This piece ties a quadcopter's four arms together from below and roofs its battery bay. Datum: aircraft centre, x forward, y left, in mm.

- M3 arm bolts: (±31.1, ±31.1) and (±45.3, ±45.3). A 2 mm metal plate lies 10 mm above, over the arms.
- M3 battery posts, hanging: (±55, ±27) and (0, ±27).
- On top: a board stack on M3, 30.5 mm square, centred; a power board on M3 at (-80.5, ±19) and (-31.5, ±19).
- Nose bracket, below: M3 at (66, ±20) and (78, 0), with a 10.2 mm bush coming up at (68, 10).
- A 15 mm strap is anchored at x = 44.

Packs up to 46 mm wide slide past 2 mm below, so nothing may catch them. In a drop each foot, at (±145, ±145), pushes up with 90 N. Pack and payload pull down with 30 N. We need 200 a year.

The drop decides the section. Two feet bend the middle with 2 × 90 × 145 = 26,100 N mm. With 2 mm sheet the two plates lie 12 mm apart between centres, so each carries 2,175 N. At x = 0 this plate is 66 mm wide, less a 40 mm window and two post holes, which leaves 39 mm² and 55 MPa. That is easy for 6061-T6, which yields at about 275 MPa, drilled, routed and anodised. 7075-T6 is stronger, but at about 87 HRB it is too hard for steel self-clinching parts, which need a sheet of 80 HRB or less.

The outline flares to about 108 mm to reach the outer arm bolts, and runs 170 mm from the power board to the bracket. Windows under the boards take out weight.

To keep the roof smooth, the stack's 3 mm holes and the power board's 4.2 mm holes take self-clinching studs and standoffs that end flush below. The arm bolts' heads lie outside the pack's width. Two slots of 2.5 x 18 mm leave a 4 mm bar for the strap, and an 11 mm hole clears the bush.

The part in CadQuery (millimetres):

```python
"""Lower plate."""

import math
import cadquery as cq


def cos(degrees):
    return math.cos(math.radians(degrees))


def four(x, y):
    """The corners of a rectangle about the origin."""
    return [(x, y), (-x, y), (-x, -y), (x, -y)]


def pairs(*points):
    """Each point, and its twin on the other side."""
    return [(x, side * y) for x, y in points for side in (1, -1)]


M3 = 3
M3_CLEAR = 3.4
M3_CLOSE = 3.2
CLINCH_D = 4.2  # a self-clinching M3 standoff, and its hole
PLATE_T = 2
ARM_W = 16
ARM_BOLT_R = (44, 64)
INNER, OUTER = (r * cos(45) for r in ARM_BOLT_R)
ARM_BOLTS = four(INNER, INNER) + four(OUTER, OUTER)
LOBE = OUTER + ARM_W * cos(45)
LOWER_WAIST = 33
LOWER_OUTLINE = [(84, 6, 5), (71, 25, 8), (60, 33, 6), (LOBE, OUTER + 1, 8), (OUTER, LOBE, 7), (21, LOWER_WAIST, 12), (-21, LOWER_WAIST, 12),
                 (-OUTER, LOBE, 7), (-LOBE, OUTER + 1, 8), (-62, 25, 6), (-86, 25, 4)]
LOWER_WINDOWS = [(0, 0, 20, 40), (3, 0, 52, 20), (-55, 0, 46, 28), (-56, 0, 36, 38)]  # x, y, length, width
WINDOW_R = 3
POST_X, POST_Y = 55, 27
POSTS = pairs((POST_X, POST_Y), (0, POST_Y), (-POST_X, POST_Y))
PACK_X = -65
STRAP_W = 15
STRAP_BAR = 4
STRAP_GAP = 2.5
STRAP_ANCHOR_X = 44  # the middle of the lower plate's bar, ahead of the boards
STRAP_SLOT = (PACK_X - STRAP_GAP / 2, 0, STRAP_GAP, STRAP_W + 3)
ANCHOR_SLOTS = [(STRAP_ANCHOR_X + side * (STRAP_BAR + STRAP_GAP) / 2, *STRAP_SLOT[1:]) for side in (1, -1)]
STACK = 30.5  # the standard 30.5 mm stack pattern, M3
STACK_HOLES = four(STACK / 2, STACK / 2)
POWER_X = -56
POWER_HOLES = four(24.5, 19)
POWER_SCREWS = [(POWER_X + x, y) for x, y in POWER_HOLES]
BRACKET_SCREWS = [(66, 20), (66, -20), (78, 0)]
RANGE_LEAD_AT = (68, 10)
RANGE_LEAD_BUSH = 10.2


def rounded_polygon(corners, thickness):
    """A plate through (x, y, radius) with each corner rounded."""
    body = cq.Workplane("XY").polyline([(x, y) for x, y, _ in corners]).close().extrude(thickness)
    for x, y, radius in corners:
        if radius:
            corner = cq.selectors.NearestToPointSelector((x, y, thickness / 2))
            body = body.edges("|Z").edges(corner).fillet(radius)
    return body


def symmetric(half, thickness):
    """A rounded plate from its left half."""
    return rounded_polygon(half + [(x, -y, radius) for x, y, radius in reversed(half)], thickness)


def flat(half, thickness, windows=(), holes=(), slots=()):
    """A flat piece: its outline less windows (x, y, length, width), holes (diameter, places) and narrow slots."""
    piece = symmetric(half, thickness)
    for radius, openings in ((WINDOW_R, windows), (1.1, slots)):
        for x, y, length, width in openings:
            opening = cq.Workplane("XY").center(x, y).rect(length, width).extrude(thickness).edges("|Z").fillet(radius)
            piece = piece.cut(opening)
    for diameter, places in holes:
        piece = piece.faces(">Z").workplane(origin=(0, 0, 0)).pushPoints(places).hole(diameter)
    return piece


holes = [(M3_CLOSE, ARM_BOLTS + POSTS), (M3, STACK_HOLES), (CLINCH_D, POWER_SCREWS), (M3_CLEAR, BRACKET_SCREWS), (RANGE_LEAD_BUSH + 0.8, [RANGE_LEAD_AT])]

result = flat(LOWER_OUTLINE, PLATE_T, LOWER_WINDOWS, holes, ANCHOR_SLOTS)
```
